A distance sensor weighing 9 g needs a foot at the front of a robot's metal deck. Your part lies flat on that deck and holds the sensor's upright panel. Origin at the robot's centre, x to the right, y ahead; the deck is 2 mm thick and narrows toward the front, from 78 mm wide at y = 58 to 40 mm at y = 91, where it ends.

- Fixing points: M3 at (±22, 66).
- Also standing on the deck: a hexagon post, 6 mm across flats, at (-16, 81), and a screw head, 5.6 mm across, at (16, 81).
- The deck has a 28 x 9 mm opening centred at (0, 71), long side across. Supply leads rise through it from plugs at y = 57, 19 mm below the deck, and must not rub on its metal edge.
- The panel is 3 mm thick and 56 mm wide, with its front face at y = 88. A tab 14 mm wide and 3 mm deep points down from its lower edge.

The only load is a light pull on the sensor's lead. One piece, for indoor use.

With almost no load, 3 mm acrylic is enough. It matches the depth of the panel's tab, so the tab ends flush with the underside, and it can be cemented. Laser cutting gives the whole shape in one pass.

The plate is 80 x 30 mm, from y = 58 to 88, with 2 mm corners. At its front edge it stands out 18 mm past the deck on each side, which does no harm under so light a load. Its front edge lines up with the panel's face, and a notch 14.4 mm wide and 3 mm deep takes the tab with 0.4 mm of play.

Two 8 mm holes clear the post, which is 6.9 mm across its corners, and the screw head, so the plate lies flat. Two 3.4 mm holes take the fixing screws.

The lead opening is 26.5 x 7.5 mm, 0.75 mm inside the metal one all round. Upright leads therefore touch plastic before they reach the deck's edge. The deck's lower edge lies 2 mm further down, though, and is guarded only from leads that lean less than 21° (0.75 mm in 2 mm). Pulled tight from their plugs, the leads lean 27° (9.5 mm in 19 mm) and would rub on the metal there. The plate alone does not meet this need, so each pair of leads also gets plastic spiral wrap, from 10 mm below the deck to 10 mm above the plate. These 25 mm of wrap touch the metal in the leads' place. The wrap is wound on before the deck is lowered over the plugs, while the leads are easy to reach.

CAD program (CadQuery, mm):

```python
"""Sensor shelf."""

import cadquery as cq

DECK_ROUND = 2
POST_R, POST_S = 81, 16
M3_CLEAR = 3.4
OPENING_R, OPENING = 71, (28, 9)
SHELF, SHELF_Y, SHELF_T, SHELF_CLEAR = (80, 30), 73, 3, 8
SHELF_SCREWS = [(-22, 66), (22, 66)]
TAB_W = 14
TAB_PLAY = 0.4

SHELF_EDGE = SHELF_Y + SHELF[1] / 2

shelf = (
    cq.Workplane("XY")
    .box(*SHELF, SHELF_T, centered=(True, True, False))
    .edges("|Z")
    .fillet(DECK_ROUND)
    .translate((0, SHELF_Y, 0))
    .faces(">Z")
    .workplane(origin=(0, 0, SHELF_T))
    .pushPoints([(0, SHELF_EDGE)])
    .rect(TAB_W + TAB_PLAY, 2 * SHELF_T)
    .cutThruAll()
    .pushPoints([(-POST_S, POST_R), (POST_S, POST_R)])
    .hole(SHELF_CLEAR)
    .pushPoints(SHELF_SCREWS)
    .hole(M3_CLEAR)
    .pushPoints([(0, OPENING_R)])
    .slot2D(OPENING[0] - 1.5, OPENING[1] - 1.5)  # 0.75 mm inside the deck's opening all round; spiral wrap on the leads guards them from its lower edge
    .cutThruAll()
)

result = shelf
```
